This is the back and backbone of a ring light; 200,000 are needed yearly. The datum is the ring's middle, z forward from its back. An opal cover, 260 mm outside and 203 mm inside, with a flat 96 mm below the middle, closes it at z = 12 mm. It has inward sills to hook over, 1.4 mm above that rim, two a wall in each quarter. Four wire-linked quarter-ring LED boards lie at z = 7.5 mm, each with two screws at radius 120.35 mm, 15° either side of its middle. A 1/4-20 tripod stud enters 6 mm from below; its seat is 138.3 mm below the middle, at z = 3.5 mm. A phone arm's 1/4-20 stud, 6 mm long, stands on the flat and brings 0.35 N m. A 3.5 mm lead enters from behind, 119 mm below the middle, and may be pulled with 30 N. A knock of 10 N falls 116 mm above the middle. Surfaces reach about 35 °C.

At 35 °C ABS is ample, and one moulding can hold every seat.

It is a trough with a 2.3 mm wall. The lower boss is 13 mm across with an 8 mm hole for a brass insert, 12.7 mm long, that reaches right through the ring's wall. The knock gives 2.46 N m at its root, 13 MPa before the fillet's stress rise. The wall behind is thickened to 3.7 mm, and two 2.3 mm ribs carry the load on to the flat, where a blind brass insert is moulded in for the arm.

A ridge 9 mm deep behind the flat gives those ribs their height. The lead comes in between them, beside a 3.5 mm post to which it is tied, so a pull should stop there; that is still to be tested.

Sixteen hooks, 4 mm wide with 45° ramps, pull the cover's sills down. Eight posts take the board screws. The cross ribs are cut 2 mm deep under the boards' link wires, to leave room for their ends.

CAD program (FreeCAD, mm):

```python
"""Rear shell."""

import FreeCAD as App
import Part
from FreeCAD import Vector
from math import asin, cos, radians, sin, sqrt, tan

DRAFT = 1
RIB_DRAFT = 0.5
WALL = 2
RING_R = 130
WINDOW_R = 101.5
BRIDGE, BRIDGE_CORNER = 96, 10  # the bridge's top, below the ring's middle
SHELL_H, SHELL_WALL, EDGE_R = 12, 2.3, 3.5
RIDGE, RIDGE_R, FLANK = 9, 4, 25  # height, crest radius and flank angle of the swelling behind the bridge
BOSS_D, BOSS_H, BOSS_Z, BOSS_FILLET = 13, 8.3, 3.5, 1
SOCKET_Z = 0.5  # the gooseneck's place on the bridge
CABLE_HOLE = 4.5
CABLE_R = 119
TIE_POST_D, TIE_PITCH = 3.5, 4.2  # the lead is tied to a post beside its hole
OPAL_WALL = 1.5
CATCH_X = -50, 40  # two catches a wall in each quarter of the ring; no two lie opposite, so that the slides draw free
LUG = 0.5
LUG_PLAY = 0.4
SILL_Z = 1.4
HOOK_W, HOOK_T, HOOK_H, HOOK_BARB, PRELOAD = 4, 1.2, 3.6, 0.9, 0.05  # the shell's hooks draw the sills down on 45 degree ramps
HOOK_FACE = OPAL_WALL + LUG + LUG_PLAY  # from the outside of the wall
RAMP_Z = SHELL_H + SILL_Z - LUG_PLAY - PRELOAD  # where the ramp leaves that face
OPAL_GATES, OPAL_GATE_W = 4, 4
GATE_SUNK = 0.6  # room for a gate's vestige, which stands up to 0.5 proud
SPRUE_D, SPRUE_R = 3.6, 102.5  # the stub of the shell's sprue stays on the bridge, clipped level with the hooks
BOARD_Z = 7.5
BOARD_T = 1
ARCS = 4
TRACK_R = (RING_R + WINDOW_R) / 2  # middle of the LED band
SCREW_R = TRACK_R + 4.6
SCREW_ANGLE = 15
SCREW_L = 6.5
BUS_OFFSET = 8.3  # the banks' return tracks, either side of the LED band's middle
LINK_ANGLE = 180 / ARCS - 1.3  # pads for the wire links at the arc's ends
LINK_ROOM_D, LINK_ROOM_H = 3.5, 2  # the shell's ribs are relieved under those pads, for the wires' ends and the solder
SPINE_X, SPINE_T, CROSS_RIB_X = 5.2, 2.3, range(20, 101, 10)  # ribs across the trough; the spine's two join boss and bridge
ROOT_W, ROOT_T = 30, 1.4  # the wall is thicker behind the boss
INSERT_D = 8
BOSS_INSERT_L = 12.7
BRIDGE_INSERT_D = 9.5
BRIDGE_INSERT_L = 9.5
X_AXIS, Z_AXIS = Vector(1, 0, 0), Vector(0, 0, 1)
BOSS = App.Placement(Vector(0, -RING_R - BOSS_H, BOSS_Z), App.Rotation(X_AXIS, 90))
SOCKET = App.Placement(Vector(0, -BRIDGE, SHELL_H), App.Rotation(X_AXIS, -90 - DRAFT)) * App.Placement(
    Vector(0, SHELL_H - SOCKET_Z, 0), App.Rotation()
)  # square to the bridge's drafted top
ARC_ANGLES = [360 * k / ARCS - 90 for k in range(ARCS)]  # the first arc lies behind the bridge


def oblong(x0, x1, width, start, end, angle=DRAFT, y=0):
    """A rectangular prism that narrows from z = start to z = end."""
    height = abs(end - start)
    inset = height * tan(radians(angle))
    a, b = (x1 - x0) / 2, width / 2
    prism = Part.makeWedge(-a, 0, -b, inset - b, inset - a, a, height, b, b - inset, a - inset)
    prism.rotate(Vector(0, 0, 0), X_AXIS, 90 if end > start else -90)
    prism.translate(Vector((x0 + x1) / 2, y, start))
    return prism


def disc(d, start, end, angle=DRAFT):
    """A round prism that narrows from z = start to z = end."""
    height = abs(end - start)
    return Part.makeCone(
        d / 2, d / 2 - height * tan(radians(angle)), height, Vector(0, 0, start), Vector(0, 0, end - start)
    )


def rib(x0, x1, width, top, y):
    """A rib of the given size at its top, wider towards the shell's back."""
    flare = (top + RIDGE) * tan(radians(RIB_DRAFT))
    return oblong(x0 - flare, x1 + flare, width + 2 * flare, -RIDGE, top, RIB_DRAFT, y)


def placed(solid, points):
    return Part.makeCompound([solid.translated(Vector(x, y, 0)) for x, y in points])


def polar(r, angle):
    return r * cos(radians(angle)), r * sin(radians(angle))


def insert_seat(d, depth):
    """The taper of a heat-set insert and of its hole, down from z = 0."""
    return disc(d, 0, -depth, 0.6)


def window(inset, z):
    """The outline of the ring's opening, with the flat of the bridge."""
    r = BRIDGE_CORNER + inset
    reach = WINDOW_R - BRIDGE_CORNER  # from the ring's middle to the centre of a corner
    y = BRIDGE_CORNER - BRIDGE
    x = sqrt(reach**2 - y**2)
    turn = asin(x / reach)
    mid_x, mid_y = x + r * sin(turn / 2), y - r * cos(turn / 2)
    end_x, end_y = x + r * sin(turn), y - r * cos(turn)
    flat_left, flat_right = Vector(-x, y - r, z), Vector(x, y - r, z)
    end_left, end_right = Vector(-end_x, end_y, z), Vector(end_x, end_y, z)
    return Part.Wire([
        Part.LineSegment(flat_left, flat_right).toShape(),
        Part.Arc(flat_right, Vector(mid_x, mid_y, z), end_right).toShape(),
        Part.Arc(end_right, Vector(0, WINDOW_R + inset, z), end_left).toShape(),
        Part.Arc(end_left, Vector(-mid_x, mid_y, z), flat_left).toShape(),
    ])


def band(inset):
    """The drafted ring; it narrows towards the back."""
    bottom = -RIDGE - 1
    height = SHELL_H - bottom
    opening = Part.makeLoft(
        [window(inset + height * tan(radians(DRAFT)), bottom), window(inset, SHELL_H)], True, True
    )
    return disc(2 * (RING_R - inset), SHELL_H, bottom).cut(opening)


def trough(inset):
    """The shell's outer form, or what lies inset inside it."""
    bend = RIDGE / (1 - cos(radians(FLANK)))
    foot = bend * sin(radians(FLANK))
    x, z = (RIDGE_R - inset) * sin(radians(FLANK)), RIDGE_R - RIDGE - (RIDGE_R - inset) * cos(radians(FLANK))
    flank_r = bend - RIDGE_R + inset
    mid_x = foot - flank_r * sin(radians(FLANK / 2))
    mid_z = RIDGE_R - bend + flank_r * cos(radians(FLANK / 2))
    crest_left, crest_right = Vector(-x, 0, z), Vector(x, 0, z)
    foot_left, foot_right = Vector(-foot, 0, inset), Vector(foot, 0, inset)
    section = Part.Wire([
        Part.Arc(crest_left, Vector(0, 0, inset - RIDGE), crest_right).toShape(),
        Part.Arc(crest_right, Vector(mid_x, 0, mid_z), foot_right).toShape(),
        Part.LineSegment(foot_right, foot_left).toShape(),
        Part.Arc(foot_left, Vector(-mid_x, 0, mid_z), crest_left).toShape(),
    ])
    swelling = Part.Face(section).extrude(Vector(0, -RING_R - 1, 0)).fuse(
        Part.makeBox(3 * RING_R, 3 * RING_R, 2 * SHELL_H, Vector(-1.5 * RING_R, -1.5 * RING_R, inset))
    )
    body = band(inset).common(swelling).removeSplitter()
    rims = [
        e for e in body.Edges
        if e.CenterOfMass.z < inset + 0.01 and not isinstance(e.Curve, Part.Line)  # round the back
    ]
    return body.makeFillet(EDGE_R - inset, rims)


def round_rim(section, inner):
    """A ring on the outer or the inner wall, from points (depth from the wall's outside, z)."""
    points = [Vector(WINDOW_R + depth if inner else RING_R - depth, 0, z) for depth, z in section]
    return Part.Face(Part.makePolygon(points + points[:1])).revolve(Vector(0, 0, 0), Z_AXIS, 360)


def catch_bars(width, start, end):
    """A bar across the ring's band through each pair of catches; those of the first quarter run along +y."""
    quarter = [oblong(x - width / 2, x + width / 2, 50, start, end, RIB_DRAFT, RING_R - 20) for x in CATCH_X]
    return Part.makeCompound([bar.rotated(Vector(0, 0, 0), Z_AXIS, 90 * k) for k in range(4) for bar in quarter])


def hooks(inner):  # they stand on pilasters inside the wall
    top, tip, back = SHELL_H + HOOK_H, HOOK_FACE - HOOK_BARB, HOOK_FACE + HOOK_T
    section = [(WALL, 1), (WALL, SHELL_H), (HOOK_FACE, SHELL_H), (HOOK_FACE, RAMP_Z), (tip, RAMP_Z + HOOK_BARB), (tip, RAMP_Z + HOOK_BARB + 0.3),
               (HOOK_FACE + 0.2, top), (back, top), (back + 0.2, 1)]
    return round_rim(section, inner).common(catch_bars(HOOK_W, 0, top + 1))


def pry_notch():
    """The nick in the inner rim."""
    return oblong(WINDOW_R - 1, WINDOW_R + 1.1, 3, SHELL_H, SHELL_H - 1)


def bridge_insert_blank():
    middle = Vector(0, 0, -BRIDGE_INSERT_L / 2 - 1)
    groove = Part.makeCylinder(BRIDGE_INSERT_D / 2, 2, middle).cut(  # between the knurls
        Part.makeCylinder(BRIDGE_INSERT_D / 2 - 0.6, 2, middle)
    )
    return Part.makeCylinder(BRIDGE_INSERT_D / 2, BRIDGE_INSERT_L, Vector(0, 0, -BRIDGE_INSERT_L)).cut(groove)


def bus_pads(angle):
    """The pads of plus, warm and cool at that angle."""
    return [polar(r, angle) for r in (TRACK_R, TRACK_R + BUS_OFFSET, TRACK_R - BUS_OFFSET)]


ribs = []
for x, thickness in [(SPINE_X, SPINE_T), *((x, 1) for x in CROSS_RIB_X)]:
    for middle in (-x, x):
        ribs.append(rib(middle - thickness / 2, middle + thickness / 2, RING_R, BOARD_Z, -RING_R / 2))
link_pads = [pad for arc in ARC_ANGLES for side in (-1, 1) for pad in bus_pads(arc + side * LINK_ANGLE)]
ribs = (
    Part.makeCompound(ribs)
    .cut(placed(disc(LINK_ROOM_D, BOARD_Z, BOARD_Z - LINK_ROOM_H), link_pads))
    .fuse(rib(-ROOT_W / 2, ROOT_W / 2, 2 * (SHELL_WALL + ROOT_T), SHELL_H - 0.5, -RING_R))
    .fuse(rib(-SPINE_X - 1.8, SPINE_X + 1.8, 2 * (BRIDGE_INSERT_L + 1.5), BOARD_Z, -BRIDGE))  # holds the gooseneck's insert
    .fuse(placed(disc(TIE_POST_D + 0.1, -RIDGE, 0, RIB_DRAFT), [(0, TIE_PITCH - CABLE_R)]))
    .common(trough(SHELL_WALL / 2))
)

boss = disc(BOSS_D, -BOSS_H - 1, 0)
boss.Placement = BOSS
shell = trough(0).fuse(boss)
boss_root = App.BoundBox(
    -BOSS_D / 2, -RING_R - 1, BOSS_Z - BOSS_D / 2, BOSS_D / 2, -RING_R + 2, BOSS_Z + BOSS_D / 2
)
shell = (
    shell.makeFillet(BOSS_FILLET, [e for e in shell.Edges if boss_root.isInside(e.CenterOfMass)])
    .cut(trough(SHELL_WALL))
    .fuse(ribs)
    .fuse(hooks(False))
    .fuse(hooks(True))
    .fuse(placed(disc(SPRUE_D, BOARD_Z, SHELL_H + HOOK_H), [(0, -SPRUE_R)]))
)

# posts for the boards
screws = [polar(SCREW_R, arc + side * SCREW_ANGLE) for arc in ARC_ANGLES for side in (-1, 1)]
shell = shell.fuse(placed(disc(5.2, SHELL_WALL / 2, BOARD_Z), screws)).cut(
    placed(disc(1.75, BOARD_Z, BOARD_Z + BOARD_T - SCREW_L - 0.6, RIB_DRAFT), screws)
)

# 1/4-20 socket; its insert reaches right through the ring's wall
boss_insert = insert_seat(INSERT_D, BOSS_INSERT_L)
boss_insert.Placement = BOSS
shell = shell.cut(boss_insert)
bridge_insert = bridge_insert_blank()
bridge_insert.Placement = SOCKET
shell = shell.cut(bridge_insert)
shell = shell.cut(Part.makeCylinder(CABLE_HOLE / 2, RIDGE + 1, Vector(0, -CABLE_R, -RIDGE - 1)))
shell = shell.cut(pry_notch())

# room for the diffuser's gate scars
scar = Part.makeBox(
    3 * SHELL_WALL,
    OPAL_GATE_W + 1,
    GATE_SUNK,
    Vector(WINDOW_R - 1.5 * SHELL_WALL, -(OPAL_GATE_W + 1) / 2, SHELL_H - GATE_SUNK),
)
shell = shell.cut(
    Part.makeCompound([
        scar.rotated(Vector(0, 0, 0), Z_AXIS, (180 + 360 * k) / OPAL_GATES) for k in range(OPAL_GATES)
    ])
)

result = shell.removeSplitter()
Part.show(result)
```
